A tracked robot carries two drive motors end to end across its nose, in spray and soot, and each needs a casing (60 a year) that keeps the rotor centred 0.7 mm inside its stator and bears 20 N m. Measured outward from the robot's mid-plane, it meets a joining ring with a flange that ends at 3, a 208 mm step from there to 13.5, then a 206 mm spigot, an O-ring at 19 and six M4 at 9; a 206 mm bearing shield from 50 to 65 with six M5 on a 193 circle; a 180 mm stator ending at 106; a 47 x 12 bearing from 110; and at 130 a 190 mm reducer with a 100 x 2.8 pilot and eight M8 on a 160 circle. At 37 it takes four M16 glands, 25 high, at 6.7 and 19.4 degrees either side of straight back, where a bulkhead stands 150 mm from the axis, and a brake key 120 degrees up from there, through a hole that an M12 x 1.5 screw plug shuts.

The 0.7 mm air gap rules, so the shield's seat, the stator's seat and the bearing's seat are all bores that open toward the mid-plane and can be turned in one clamping. I turn it from 6061, which carries the stator's heat outward through a wall of 20 to 25 mm.

The outside is 230 mm. Flats at 114 mm radius seat the glands, whose tops then reach 139 mm, 11 short of the bulkhead. The end wall is 20 mm thick: it holds the bearing and gives the reducer's M8 screws their threads. A 10 mm skirt beyond it surrounds the reducer's body with 1 mm to spare.

The bore is relieved to 208 mm over the M4 holes, so the O-ring passes them without being cut. The glands lie symmetrically, and the key's hole has a twin 120 degrees the other way, so one piece serves both sides; whichever hole is lower can be opened to drain the drum as far as the shield. It lies 30 degrees forward of the bottom, so on level ground a pool 11 mm deep stays behind, which runs out only with the robot's nose tipped 30 degrees down. Fourteen flutes, 5 mm deep, run along the outboard half.

The part in CadQuery (millimetres):

```python
"""Motor housing."""

from math import atan, degrees

import cadquery as cq

LEAD = 0.5
PITCH = {3: 0.5, 4: 0.7, 5: 0.8, 6: 1, 8: 1.25, 10: 1.5, 12: 1.75, 16: 2}
CLEAR = {3: 3.4, 4: 4.5, 5: 5.5, 6: 6.6, 8: 9, 10: 11, 12: 13.5, 16: 18}
FLOAT = 0.3  # end float of a pair of bearings
TIGHT = 0.02  # an N7 bearing seat lies so far under its size
DRUM_D, DRUM_END, DRUM_SKIRT, DRUM_BORE, SEAM, BAND_SEAM, RIBS, RIB_FROM = 230, 130, 140, 206, 3, 27, 14, 72
SHIELD_AT = 50
SHIELD_T = 15
SHIELD_PCD = 193
STATOR_D = 180
MOTOR_BEARING_AT = 110
REDUCER_D = 190
REDUCER_PCD = 160
RING_SCREW_AT = 9
RING_STEP = 13.5
RING_RELIEF = DRUM_BORE + 2
GLAND_AT = 37
GLAND_FLAT = 114
GLAND_RISES = (51, 17, -17, -51)
LEAD_TURN = 145
RELEASE_ANGLE = 120
GLAND_ANGLES = [degrees(atan(rise / LEAD_TURN)) for rise in GLAND_RISES]


def section(points, lead=LEAD):
    """Half the section (r, z) of a round piece. Square outer corners get a lead-in."""
    turn = sum(a[0] * b[1] - b[0] * a[1] for a, b in zip(points, points[1:] + points[:1]))
    result = []
    for before, p, after in zip(points[-1:] + points, points, points[1:] + points[:1]):
        corner = cq.Vector(*p)
        u, v = cq.Vector(*before) - corner, cq.Vector(*after) - corner
        if abs(u.dot(v)) < 1e-6 and v.cross(u).z * turn > 0 and min(u.Length, v.Length) > 2.5 * lead:
            result += [(q.x, q.y) for q in (corner + w.normalized() * lead for w in (u, v))]
        else:
            result.append(p)
    return cq.Workplane("XZ").polyline(result).close()


def drill(body, angles, r, z, d, depth):
    """Radial holes, drilled inwards from radius r."""
    hole = cq.Workplane("YZ", origin=(r, 0, z)).circle(d / 2).extrude(-depth)
    for a in angles:
        body = body.cut(hole.rotate((0, 0, 0), (0, 0, 1), a))
    return body


def tap(body, places, d, depth):
    """Blind threads, drilled three pitches deeper."""
    body = body.cut(places.circle(d / 2).extrude(depth))
    return body.cut(places.circle(round(d - PITCH[d] + 0.01, 1) / 2).extrude(depth + 3 * PITCH[d]))


RING_ANGLES, SHIELD_END = range(30, 360, 60), SHIELD_AT + SHIELD_T
MOTOR_SEAT = (47 - TIGHT) / 2
DRIVE_BOLTS = cq.Workplane("XY", origin=(0, 0, DRUM_END)).polarArray(REDUCER_PCD / 2, 22.5, 360, 8)
SHIELD_SCREWS = cq.Workplane("XY", origin=(0, 0, SHIELD_END)).polarArray(SHIELD_PCD / 2, 30, 360, 6)

r, wall = DRUM_D / 2, MOTOR_BEARING_AT
part = section([
    (DRUM_BORE / 2, RING_STEP + 2), (RING_RELIEF / 2, RING_STEP), (RING_RELIEF / 2, SEAM),
    (r - 2, SEAM), (r, SEAM + 2), (r, DRUM_SKIRT - 2), (r - 2, DRUM_SKIRT),
    (REDUCER_D / 2 + 1, DRUM_SKIRT), (REDUCER_D / 2 + 1, DRUM_END), (50, DRUM_END), (50, DRUM_END - 3),
    (19, DRUM_END - 3), (19, wall + 12 + FLOAT), (MOTOR_SEAT, wall + 12 + FLOAT), (MOTOR_SEAT, wall),
    (86, wall), (86, wall - 4), (STATOR_D / 2, wall - 4), (STATOR_D / 2, SHIELD_END), (DRUM_BORE / 2, SHIELD_END),
]).revolve(360, (0, 0), (0, 1))

band_seam = cq.Workplane("XY", origin=(0, 0, BAND_SEAM)).circle(r + 1).circle(r - 1).extrude(2)
part = part.cut(band_seam)

groove = (
    cq.Workplane("XY", origin=(r + 8, 0, RIB_FROM))
    .rect(26, 30)
    .extrude(DRUM_SKIRT - RIB_FROM)
    .edges("|Z")
    .fillet(10)
)
for k in range(RIBS):
    part = part.cut(groove.rotate((0, 0, 0), (0, 0, 1), 360 * k / RIBS))

part = part.cut(DRIVE_BOLTS.circle(8 / 2).extrude(wall - DRUM_END))
part = tap(part, SHIELD_SCREWS, 5, 12)
part = drill(part, RING_ANGLES, r, RING_SCREW_AT, CLEAR[4], 14)

flat = cq.Workplane("XY", origin=(GLAND_FLAT + 3, 0, 0)).rect(6, 34).extrude(SHIELD_AT)
for a in GLAND_ANGLES:
    part = part.cut(flat.rotate((0, 0, 0), (0, 0, 1), a))
part = drill(part, GLAND_ANGLES, GLAND_FLAT, GLAND_AT, 16, 14)
part = drill(part, (RELEASE_ANGLE, -RELEASE_ANGLE), r, GLAND_AT, 12, 14)  # the upper hole takes the brake's key, the lower one drains

result = part
```
